We need the floor, back and roof of the control cabinet on the truck's tower. The two side sheets, 300 mm deep and 480 mm high, have outer faces 800 mm apart and are 1.9 mm thick. The front stays open for a door. Datum: x forward from the back, y from the middle, z from the underside.

- Floor: M8 screws to the tower at x 50 and 260, y ±345.
- Back: M6 standoffs for the equipment tray at y ±315, z 45 and 435; a 4 mm cable in a 16 mm grommet at y -110, z 87.
- Roof, screwed from above with M6: laser pedestal at x 116 and 214, y ±51; lamp bracket at x 260, y ±25. Cables in 16 mm grommets at x 165 and 270, y 0. A 22 mm antenna at x 60, y 325.

A beam beneath the roof carries the laser's weight. Keep out dust. 200 a year.

Dust gets in at seams, so floor, back and roof are one blank, folded twice. Only the edges at the side sheets are left as seams. DC01 folds cleanly to the 2 mm inside radius and takes weld and powder coat well.

The sheet is 1.9 mm thick. That is enough for the tray and its units, since the beam under the roof takes the laser. The wrap is 796.2 mm wide, so it ends against the inner faces of the side sheets.

All holes are cut in the flat. In the roof and back, those for fixings are 8.7 mm, the size for pressed-in M6 nuts and standoffs, so laser, lamps and tray are screwed on from one side. The floor has 9 mm holes for M8 screws. Cable holes are 16 mm for snap-in grommets, and the antenna's is 22.5 mm. All three grommets are closed ones, and each cable pierces the membrane at a place of its own, so that the rubber lies close round it. An open grommet's 13 mm bore would leave 4.5 mm all round the 4 mm cable and let dust in.

The part in OpenSCAD (millimetres):

```openscad
// Cabinet wrap, drawn where it sits on the truck: the brief's datum lies at x 85, y 0, z 1345.

$fn = 96;

SIDES = [-1, 1];
T2 = 1.9;
CLEAR_8 = 9;
CLEAR_22 = 22.5;
HALF = 400;
BOX_X = [85, 385];
BOX_Z = [1345, 1825];
BOX_BEND = 2;
SHELF_BOLTS = [for (x = [135, 345], s = SIDES) [x, s * 345]];
LASER_X = 250;
PEDESTAL_BOLTS = [for (a = SIDES, b = SIDES) [LASER_X + a * 49, b * 51]];
LAMP_FOOT = [[345, -25], [345, 25]];
ANTENNA = [145, 325];
MAST_CABLE_HOLE = [-110, 1432];
ROOF_HOLES = [[LASER_X, 0], [LAMP_FOOT[0][0] + 10, 0]];
TRAY_BOLTS = [for (a = SIDES, z = [1390, 1780]) [a * 315, z]];
eps = 0.1;

// Holes through a sheet that lies from x to x + T2, at [y, z] spots.
module holes_on_x(d, x, spots) {
    for (p = spots)
        translate([x - eps, p[0], p[1]])
            rotate([0, 90, 0])
                cylinder(d = d, h = T2 + 2 * eps);
}

// Holes through a sheet that lies from z to z + T2, at [x, y] spots.
module holes_on_z(d, z, spots) {
    for (p = spots)
        translate([p[0], p[1], z - eps])
            cylinder(d = d, h = T2 + 2 * eps);
}

// The box's side view, set in from the back, floor and roof, with its back corners rounded.
module side_view(inset, radius, front) {
    low = BOX_Z[0] + inset;
    high = BOX_Z[1] - inset;
    hull() {
        for (z = [low + radius, high - radius])
            translate([BOX_X[0] + inset + radius, z])
                circle(r = radius);
        translate([front - 1, low])
            square([1, high - low]);
    }
}

module folded_sheet() {
    rotate([90, 0, 0])
        linear_extrude(height = 2 * (HALF - T2), center = true)
            difference() {
                side_view(0, BOX_BEND + T2, BOX_X[1]);
                side_view(T2, BOX_BEND, BOX_X[1] + eps);
            }
}

difference() {
    folded_sheet();
    holes_on_z(CLEAR_8, BOX_Z[0], SHELF_BOLTS);
    holes_on_x(8.7, BOX_X[0], TRAY_BOLTS);
    holes_on_x(16, BOX_X[0], [MAST_CABLE_HOLE]);  // closed grommets here and in the roof keep dust out
    holes_on_z(8.7, BOX_Z[1] - T2, concat(PEDESTAL_BOLTS, LAMP_FOOT));
    holes_on_z(16, BOX_Z[1] - T2, ROOF_HOLES);
    holes_on_z(CLEAR_22, BOX_Z[1] - T2, [ANTENNA]);
}
```
